Display lens for the wearer's left eye in a pair of full-rim eyeglasses. An optician later presses it out and fits a prescription lens.

Datum: mid-frame at hinge height; x outward, y back, z up, in mm.

- Rim opening, through x/z: 36/-34.1, 25.3/-32.7, 18.5/-29.1, 14.1/-21.2, 11.2/-10.2, 11.5/-3.2, 15.9/2.1, 25.7/4.7, 40/5.3, 51.8/4.7, 57.8/2.5, 61.2/-3, 61.2/-12, 58.2/-22.9, 53.8/-29.5, 47/-32.8.
- Rim groove: 110° V, 0.55 deep, its floor on radius 128.2 about (24, 115, 5). The rim's face has radius 130 about the same point. Toward the face the groove is 0.55 deep only within 12 mm of x = 36; from 18 mm outward, beside the nose and the temple, it is 0.2 deep.
- The rim is a springy plastic and may stay stretched by up to 1 %.
- Held without glue, rattle or turning.
- Clear, without power; must resist knocks and wiping.
- 50,000 a year.

No power means an even wall, so both faces share the rim's centre, with radii of 129.1 and 127.3 mm. That makes the lens 1.8 mm thick, its front 0.9 mm under the rim's face. Polycarbonate takes the knocks, and a hard coat takes the wiping.

It is injection moulded to its final outline, with the tool parting on the ridge of the bevel. The 110-degree V takes up the whole edge: half the thickness, 0.9 mm, over tan 55° makes it 0.63 mm high.

To stay tight without glue, the lens is 0.15 mm oversize all round. This adds 0.94 mm to an outline of about 150 mm and stretches the rim by 0.6 %. The squarish outline keeps it from turning.

The gate is at the outer end. There the ridge is cut back by 0.4 mm to a flat, and the gate must be cut off flush with it, since the groove has no room for a stub. The flat lies 0.2 mm short of the rim's low lip on the face's side, so that lip catches the lens only above and below the flat.

CAD program (FreeCAD, mm):

```python
"""Left lens, worked out from the brief's datum, then moved so that LENS_CENTRE is its origin; the axes stay."""

from math import radians, sqrt, tan
import FreeCAD as App
import Part
from FreeCAD import Vector

FAR = 120  # larger than any face that is trimmed
DRAFT = 1
BASE_R, BASE_CENTRE = 130, Vector(24, 115, 5)  # each rim and lens lies on a sphere of base curve 4
OPENING = [(36, -34.1), (25.3, -32.7), (18.5, -29.1), (14.1, -21.2), (11.2, -10.2), (11.5, -3.2), (15.9, 2.1),
           (25.7, 4.7), (40, 5.3), (51.8, 4.7), (57.8, 2.5), (61.2, -3), (61.2, -12), (58.2, -22.9), (53.8, -29.5),
           (47, -32.8)]
LENS_CENTRE = Vector(36, -9.5, -16)
LENS_SET, LENS_T, LENS_TIGHT = 0.9, 1.8, 0.15  # depth under the face, thickness, oversize a side
BEVEL_ANGLE, GROOVE = 110, 0.55  # the V's angle, and its depth in the rim
GATE_FLAT = 0.4  # the ridge is cut back so far with the gate
RIDGE_DEPTH = LENS_SET + LENS_T / 2  # the V follows the base curve, in the middle of the lens's edge
LENS_AXIS = (BASE_CENTRE - LENS_CENTRE).normalize()
FLANK = tan(radians(BEVEL_ANGLE / 2))


def face_y(x, z, depth):
    """y of the point that lies so deep under the rim's face."""
    return BASE_CENTRE.y - sqrt((BASE_R - depth) ** 2 - (x - BASE_CENTRE.x) ** 2 - (z - BASE_CENTRE.z) ** 2)


def behind_face(depth):
    """All that lies more than depth behind the face of the left rim."""
    return Part.makeSphere(BASE_R - depth, BASE_CENTRE)


def ridge_points(grow, steps=48):
    """Points round the lens opening on the bevel's curve, grown square to the lens's axis."""
    outline = Part.BSplineCurve()
    outline.interpolate(Points=[Vector(x, 0, z) for x, z in OPENING], PeriodicFlag=True)
    spots = [Vector(p.x, face_y(p.x, p.z, RIDGE_DEPTH), p.z)
             for p in outline.discretize(Number=steps + 1)[:-1]]
    return [p + (spots[(k + 1) % steps] - spots[k - 1]).cross(LENS_AXIS).normalize() * grow
            for k, p in enumerate(spots)]


def flank_points(rise, way, oversize=0):
    """Where the V's flank toward the face (way -1) or the back (+1) has risen so far from the opening."""
    return [p + Vector(0, way * (GROOVE - rise) / (LENS_AXIS.y / FLANK + way * (q - p).y), 0)
            for p, q in zip(ridge_points(rise + oversize), ridge_points(rise + oversize + 1))]


def lens_prism(*rings):
    """The lens outline, lofted through rings of points; before and behind these it opens with draft."""
    flare = -LENS_CENTRE.y * tan(radians(DRAFT))

    def end_ring(ring, y):
        return [Vector(p.x, y, p.z) + Vector(p.x - LENS_CENTRE.x, 0, p.z - LENS_CENTRE.z).normalize() * flare
                for p in ring]

    sections = [end_ring(rings[0], 2 * LENS_CENTRE.y), *rings, end_ring(rings[-1], 0)]
    wires = []
    for ring in sections:
        curve = Part.BSplineCurve()
        curve.interpolate(Points=ring, PeriodicFlag=True, Parameters=[float(k) for k in range(len(ring) + 1)])
        wires.append(Part.Wire([curve.toShape()]))
    return Part.makeLoft(wires, True, True)


def make_lens():
    before, behind = (flank_points(-GROOVE, way, LENS_TIGHT) for way in (-1, 1))
    lens = (
        lens_prism(before, ridge_points(GROOVE + LENS_TIGHT), behind)
        .common(behind_face(LENS_SET))
        .cut(behind_face(LENS_SET + LENS_T))
        .translated(LENS_CENTRE * -1)
    )
    gate_x = lens.optimalBoundingBox(True, True).XMax - GATE_FLAT
    gate = Part.makeBox(FAR, FAR, FAR, Vector(gate_x, -FAR / 2, -FAR / 2))
    return lens.cut(gate)


result = make_lens()
Part.show(result)
```
